- Goes on the end of a steel clamp screw and keeps it insulated from the live bar that it presses on.
- Screw: M4 thread-rolling, with a 45° cone point 1.5 mm long that ends in a 1 mm flat.
- Force on the bar: 500 N, steady, in air up to 60 °C.
- Insulation: system of 720 V, tested at 3 kV; at least 7 mm of surface between bar and screw.
- Fitted by hand from below, after the screw is through its lug. It must then stay on, and stop the screw from being wound out upwards.
- Room under the lug: 8 mm diameter round the screw.
- 120,000 a year.

A blind cap, bonded to the screw, does both jobs: its floor insulates the point, and its rim meets the lug when the screw is wound up. It is moulded in clear PC from its open end.

The thread alone would not make it a sure stop. It has the same hand and pitch as the lug's, so once the rim rubbed on the lug and the cap stopped turning, the screw would wind out of the cap too, with only the grip of the ribs against it. The cap would then drop off and leave the point bare. So it is bonded to the screw when it is fitted, with a light-curing adhesive suited to PC and steel. A drop goes into the cap first, enough to fill the 4.9 mm of bore above the cone. It is cured at once, because the liquid can craze strained PC, with light of 405 nm, which passes the clear wall; the screw is turned meanwhile, so that the side next to the case is lit too.

At 0.4 N m, the torque that gives 500 N on the bar, the bond sees at most 400 / (π × 4 × 4.9 × 2) = 3.2 MPa round the screw. The rim's push on the lug, up to the same 500 N, adds 500 / (π × 4 × 4.9) = 8.1 MPa along it. Together that is 8.7 MPa, so the adhesive must have a shear strength of at least 15 MPa on PC.

The floor is 1.6 mm thick, so 3 kV is under 2 kV/mm. The cap is 8 mm long, which covers the 7 mm of surface. Outside it is a hexagon, 6 mm across flats, for a grip when it is screwed on; its corners, 6.9 mm across, clear the 8 mm room.

That leaves a wall of only about 1 mm round an M4 screw. A thread formed all round would spread it, so the bore just fits over the screw and six small ribs reach in to a 3.4 mm circle to take the thread. They stop 0.35 mm short of the mouth as a lead-in.

The bore ends in a cone that fits the point. Without help from the ribs and the bond it sees 500 / 12.6 = 40 MPa, so it will bed in when warm, and the screw needs retightening.

The part in FreeCAD (millimetres):

```python
"""Tip. Insulates the clamp screw from the bar. It is screwed on and bonded: its thread shares the force with the screw's point, and the bond keeps the screw from winding out of it."""

import math

import FreeCAD as App
import Part
from FreeCAD import Vector

DRAFT = 0.5
PLAY = 0.1
PILOT = 3.4  # the screw forms its own thread in the tip, as it does in the lug
M4 = 4
M4_PITCH = 0.7
POINT = 1.5
TIP_AF, TIP_L, TIP_FLOOR = 6, 8, 1.6
TIP_RIBS, TIP_RIB = 6, 0.8  # the thread is formed in these alone, so that the thin wall is not spread


def hexagon(af, z):
    """The corners of a hexagon with the given width across flats, the first one on +x."""
    radius = af / 2 / math.cos(math.radians(30))
    angles = [math.radians(60 * i) for i in range(6)]
    return [Vector(radius * math.cos(a), radius * math.sin(a), z) for a in angles]


def polygon_face(points):
    return Part.Face(Part.makePolygon(points + points[:1]))


# the flats narrow from the mouth down
bottom = hexagon(TIP_AF - 2 * TIP_L * math.tan(math.radians(DRAFT)), 0)
top = hexagon(TIP_AF, TIP_L)
faces = [polygon_face(bottom[::-1]), polygon_face(top)]
for i in range(6):
    j = (i + 1) % 6
    faces.append(polygon_face([bottom[i], bottom[j], top[j], top[i]]))
flats = Part.makeSolid(Part.makeShell(faces))

profile = polygon_face([
    Vector(0, 0, TIP_FLOOR),
    Vector(M4 / 2 - POINT, 0, TIP_FLOOR),
    Vector(M4 / 2, 0, TIP_FLOOR + POINT),
    Vector(M4 / 2 + PLAY / 2, 0, TIP_L),
    Vector(0, 0, TIP_L),
])
bore = profile.revolve(Vector(0, 0, 0), Vector(0, 0, 1), 360)

ribs = []
for i in range(TIP_RIBS):  # they stop short of the mouth, as a lead-in
    rib = Part.makeCylinder(TIP_RIB / 2, TIP_L - M4_PITCH / 2, Vector((PILOT + TIP_RIB) / 2, 0, 0))
    ribs.append(rib.rotated(Vector(0, 0, 0), Vector(0, 0, 1), i * 360 / TIP_RIBS))

tip = flats.cut(bore).multiFuse(ribs).removeSplitter()

result = tip
Part.show(result)
```
